A 40 W motor sits in a sheet-steel cover above an open wok and breathes through slots in the cover's side wall. Keep splashing oil and dripping water out of them without choking the air.

Datum: the centre of the slot group, on the wall's outer face. There are six upright slots, 16 mm high and 4 mm wide, 11 mm apart. The flat wall runs 53 mm to the rear, 71 mm to the front and 20 mm upward from there. A ledge sticks 12 mm out of the wall with its top 31 mm below the datum, and runs from 43 mm behind the datum to 8 mm ahead of it; leave air between it and your part. At work the cover leans 25° nose down.

The part carries no load except a cloth or a hand, but it is wiped every day. 800 a year.

Oil comes from the front and from above, so the slots get a box that is closed there, at the rear and on the outside, and, once its corners are welded shut, open only underneath.

It is 87 mm long. The slots take up 59 mm, so the box reaches 14 mm past them at each end. It starts 5 mm above them and ends 9 mm below, so a splash from the front or the side has to turn upward to get in. That leaves 14 mm to the ledge.

Oil that spits up from the wok need not turn. As the cover leans 25°, oil that rises straight up moves 14 × tan 25° = 6.5 mm, say 7 mm, toward the cover's rear on its way from the ledge to the box. So the ledge shields only the rear 45 mm of the box; the front 42 mm, with three of the six slots, is open to the wok. I have therefore asked the cover's designer to draw the ledge 42 mm longer, to end 7 mm ahead of the box's front; without that, oil gets into these three slots. The gap along its side is then 14 × 87 = 1218 mm², so it does not choke the air. The box needs no change for it.

It stands 12 mm off the wall. The open underside is then 10.8 × 84.6 = 914 mm², against 363 mm² for all six slots, so the slots still set the air flow.

I cut it from 1.2 mm stainless 304 and fold top, front and rear from the outer face. The end walls tuck under the top with a 0.2 mm gap. These gaps and a 3 mm notch at each upper outer corner would let oil and water in from above, so I have them welded shut and ground smooth; the model shows the box as folded. Left square, the cut edges would cut the hand that wipes them, so the blank is tumbled before folding, which takes about 0.2 mm off them. At this volume a pressing tool for so small a box would not pay. It is welded to the cover, so no screw collects grease.

The model, in OpenSCAD:

```openscad
// Vent hood, open underneath so that the motor breathes.
//
// The brief's datum, the centre of the slots on the wall's outer face, is at (69, -67.5, 87) here.
// x points out of the wall, -y to the front and z up, with the cover level.
//
// The blank is tumbled before folding, and the corners are welded shut and ground after it;
// drawn as folded, with square edges.

$fn = 96;

SKIN = 1.2;
COVER_W = 138;
HOOD_W = 12;
HOOD_AHEAD = [24, 111];
HOOD_ABOVE = [70, 100];

root = COVER_W / 2;
bend = 2 * SKIN + 0.6;
rear = HOOD_AHEAD[0];
front = HOOD_AHEAD[1];
low = HOOD_ABOVE[0];
top = HOOD_ABOVE[1];

// The section of a sheet within its outer faces, with an inside radius of one thickness.
// It is open towards -x, and with one bend towards -y too.
module folded(xs, ys, bends) {
    start = ys[0] + (bends == 2 ? 2 * SKIN : 0);

    module core()
        translate([xs[0], start])
            square([xs[1] - 2 * SKIN - xs[0], ys[1] - 2 * SKIN - start]);

    intersection() {
        difference() {
            offset(r = 2 * SKIN) core();
            offset(r = SKIN) core();
        }
        translate([xs[0], ys[0]])
            square([xs[1] - xs[0], ys[1] - ys[0]]);
    }
}

module hood() {
    // front, outer face and rear
    translate([0, 0, low])
        linear_extrude(height = top - bend - low)
            folded([root, root + HOOD_W], [-front, -rear], 2);

    // bend between the outer face and the top
    translate([0, -rear - bend, 0])
        rotate([90, 0, 0])
            linear_extrude(height = front - rear - 2 * bend)
                folded([root, root + HOOD_W], [top - 10, top], 1);

    // top
    translate([root, -front, top - SKIN])
        cube([HOOD_W - bend, front - rear, SKIN]);

    // ends, up to the top
    for (y = [rear, front - SKIN])
        translate([root, -y - SKIN, low])
            cube([HOOD_W - bend, SKIN, top - SKIN - 0.2 - low]);
}

hood();
```
